A plastic cap on a robot's wrist has a curved slot that should glow to show the arm's state. Design the piece that fills the slot, spreads the light and keeps splashes out; 1,000 a year.

The slot is 1.5 mm wide and follows an arc of 28 mm radius, from −35° to +35° about the cap's axis, with round ends. It goes straight through a flat wall 2.2 mm thick. The outer face must finish level, so that nothing catches a sleeve. Small lamps sit on a board about 33 mm below the wall. Inside the cap, screw bosses 10 mm across stand at 22 mm radius, at −45° and +45°. The piece is fitted from inside before the cap goes on, and must not be pushed out or in by a finger.

The lens is a thin curved rib on a wider flange, moulded in one piece from milky, light-diffusing polycarbonate, which spreads the light along the slot and doesn't crack when knocked. A clear grade would show the lamps as separate points.

The rib is 1.4 mm wide, which leaves 0.05 mm a side for adhesive in the 1.5 mm slot. It is 2.2 mm high, the same as the wall, so its face ends level with the cap.

The flange stays inside. It is 4 mm wide and 1.2 mm thick, so it overlaps the wall by 1.25 mm on each side of the slot. That gives the bond its area, and a stop against being pulled outward. It also catches more of the lamps' light than the rib would alone.

A wider flange would foul the screw bosses: at its rounded ends only 0.4 mm remains.

CAD program (CadQuery, mm):

```python
"""Lamp lens. z runs outward along the cap's axis; the inside of the cap's flat wall is at z = 153.8, its outer face at 156."""

import math
import cadquery as cq

GLUE = 0.05  # bond line
CAP_WALL = 2.2
LAST_TOP = 156
LAMP_ARC_R, LAMP_ARC, LAMP_WIDTH = 28, 35, 1.5
LENS_FLANGE = (4, 1.2)  # width and thickness under the crown


def lamp_arc(width, z):
    c, s = math.cos(math.radians(LAMP_ARC)), math.sin(math.radians(LAMP_ARC))
    half = width / 2
    inner, outer = LAMP_ARC_R - half, LAMP_ARC_R + half
    tip_x, tip_y = LAMP_ARC_R * c - half * s, LAMP_ARC_R * s + half * c
    return (
        cq.Workplane("XY", origin=(0, 0, z))
        .moveTo(outer * c, -outer * s)
        .threePointArc((outer, 0), (outer * c, outer * s))
        .threePointArc((tip_x, tip_y), (inner * c, inner * s))
        .threePointArc((inner, 0), (inner * c, -inner * s))
        .threePointArc((tip_x, -tip_y), (outer * c, -outer * s))
        .close()
    )


under = LAST_TOP - CAP_WALL
lens = (
    lamp_arc(LENS_FLANGE[0], under)
    .extrude(-LENS_FLANGE[1])
    .union(lamp_arc(LAMP_WIDTH - 2 * GLUE, under).extrude(CAP_WALL))
)

result = lens
```
